A small coupling bar closes the parallelogram at the top of each front leg of our robot, so we need two a year.

It joins two parallel 6 mm pins, A and B, 17 mm apart. On each it turns in a flanged bush, 8 mm outside, with a flange 12 mm across and 1 mm thick. Between the face below and the clip above, each pin leaves 5.3 mm for flange, bar and play.

The bar pushes and pulls with about 200 N in walking.

Watch the sensor beside it. It is round, 16 mm across, at the same height as the bar, and centred on a third pin 17 mm from A. As the leg moves, that pin comes as near as 15.5 mm to B, and 13.8 mm to the line from A to B.

Height and load both point to flat plate. With the 1 mm flange, a 4 mm bar fills 5 of the 5.3 mm and leaves 0.3 mm of end float. The outline is laser cut from 7075-T6, and the two 8 mm holes are reamed in a jig, which fixes their 17 mm spacing.

The ends have a 6 mm radius, the same as the bush flanges. That leaves 2 mm of metal round each bush. The section there is 4 × 4 = 16 mm², and 200 N makes 12.5 MPa.

A bar 12 mm wide all along would hit the sensor: 13.8 − 8 − 6 is less than nothing. I narrow the middle to 9 mm, which leaves 1.3 mm at the closest point, and blend it into the ends with 3 mm fillets.

The holes are countersunk on one face, from which the bushes are pressed in.

The part in OpenSCAD (millimetres):

```openscad
// Front link, drawn upside down: on the pins, its countersunk face (z = 4) lies below, with the bushes' flanges. A is at the origin, B at x = 17.

$fn = 96;

side = 17;
BUSH_D = 8;
LINK_T = 4;
LINK_R = 6;
LINK_WAIST = 9;
LINK_FILLET = 3;
lead = 0.3;
eps = 0.2;


// A round-ended bar between two points.
module arm(a, b, width) {
    hull()
        for (p = [a, b])
            translate(p) circle(d = width);
}

module outline() {
    // Rounds the inner corners where the waist meets the ends.
    offset(r = -LINK_FILLET) offset(delta = LINK_FILLET) {
        arm([0, 0], [side, 0], LINK_WAIST);
        for (x = [0, side])
            translate([x, 0]) circle(LINK_R);
    }
}

// A reamed through hole with its lead-in at the top face.
module link_hole() {
    r = BUSH_D / 2;
    rotate_extrude()
        polygon([
            [0, -eps], [r, -eps], [r, LINK_T - lead], [r + lead, LINK_T],
            [r + lead, LINK_T + eps], [0, LINK_T + eps]
        ]);
}

difference() {
    linear_extrude(LINK_T) outline();
    for (x = [0, side])
        translate([x, 0, 0]) link_hole();
}
```
